Please design the holder for a lift screw's upper bearing. It sits under a 4 mm web; datum is the web's underside on the screw's axis, z up.

The bearing is a double-row ball bearing, 12 × 32 × 15.9. Only its outer ring, from 25.6 to 32 across, may be touched. The web has a 26 hole for the shaft and four 6.6 holes for M5 screws on a 44 circle at 45°.

In normal work the screw pushes the bearing up against the web. When the lift is driven down on to an obstacle or its bottom stop, the screw pulls down instead, with up to 1,500 N. At the bottom stop a rubber ring, 21 × 31, glued under the holder is pressed up with the same force plus this screw's share of the lifted weight. The screw below the bearing is 20 thick. 120 a year.

The web takes the normal load, so the holder only has to centre the bearing and catch the downward pull. A turned cup does both: a 32 seat, 15.9 deep, open at the top so that the ring lies against the web, and a 3.1 lip below.

The lip's bore is 27. It clears the inner ring and cage by staying outside 25.6, and clears the 20 mm screw by 3.5. At 1,500 N the lip shears at 1,500 / (π × 32 × 3.1) = 5 MPa. The price is a land of only 2 mm under the rubber ring, between 27 and 31.

The outside is 56, which leaves 3.5 mm on both sides of each M5 thread. Four threads, 11 deep, carry 375 N each.

I turn it from 6061 bar in two set-ups, with a lead-in at the seat for pressing in the bearing, and tap it in a jig.

The model, in build123d:

```python
"""Bearing cup."""

import math
from build123d import *

Z = Vector(0, 0, 1)
ON_BASE = (Align.CENTER, Align.CENTER, Align.MIN)


def ring_of(circle, angles, z=0):
    """Places on a bolt circle of that diameter about the z axis."""
    return [(circle / 2 * math.cos(math.radians(a)), circle / 2 * math.sin(math.radians(a)), z) for a in angles]


PITCH = {3: 0.5, 4: 0.7, 5: 0.8, 6: 1, 8: 1, 10: 1.5, 12: 1, 22: 1, 30: 1.5}
LEAD_IN = 0.5
CUP_CIRCLE = 44
DIAGONALS = (45, 135, 225, 315)
LIFT_BEARING, CUP_D, CUP_LIP = (12, 32, 15.9), 56, 3.1
CUP_H = LIFT_BEARING[2] + CUP_LIP


def holes(mouths, way, d, depth):
    with Locations(*[Plane(Vector(mouth), z_dir=way) for mouth in mouths]):
        Cylinder(d / 2, depth, align=ON_BASE, mode=Mode.SUBTRACT)


def tapped(mouths, way, d, depth):
    """Blind threads; the core hole runs two pitches further."""
    holes(mouths, way, d, depth)
    holes(mouths, way, d - PITCH[d], depth + 2 * PITCH[d])


def broken(profile):
    """The corners of a profile, with each (r, z, c) chamfered by c."""
    points = []
    for before, here, after in zip([profile[-1], *profile], profile, [*profile[1:], profile[0]]):
        corner = Vector(here[:2])
        cut = [corner + (Vector(other[:2]) - corner).normalized() * here[2] for other in (before, after)] if len(here) > 2 else [corner]
        points += [(p.X, p.Y) for p in cut]
    return points


def turned(profile, mode=Mode.ADD):
    """Revolves a profile of (r, z) or (r, z, chamfer) about z."""
    with BuildSketch(Plane.XZ, mode=Mode.PRIVATE) as section:
        Polygon(*broken(profile), align=None)
    revolve(section.sketch, Axis.Z, mode=mode)


CUP_PROFILE = [(13.5, -CUP_H), (CUP_D / 2, -CUP_H, LEAD_IN), (CUP_D / 2, 0, LEAD_IN), (LIFT_BEARING[1] / 2, 0, LEAD_IN), (LIFT_BEARING[1] / 2, -LIFT_BEARING[2]), (13.5, -LIFT_BEARING[2])]

with BuildPart() as part:
    turned(CUP_PROFILE)
    tapped(ring_of(CUP_CIRCLE, DIAGONALS), -Z, 5, 11)

result = part.part
```
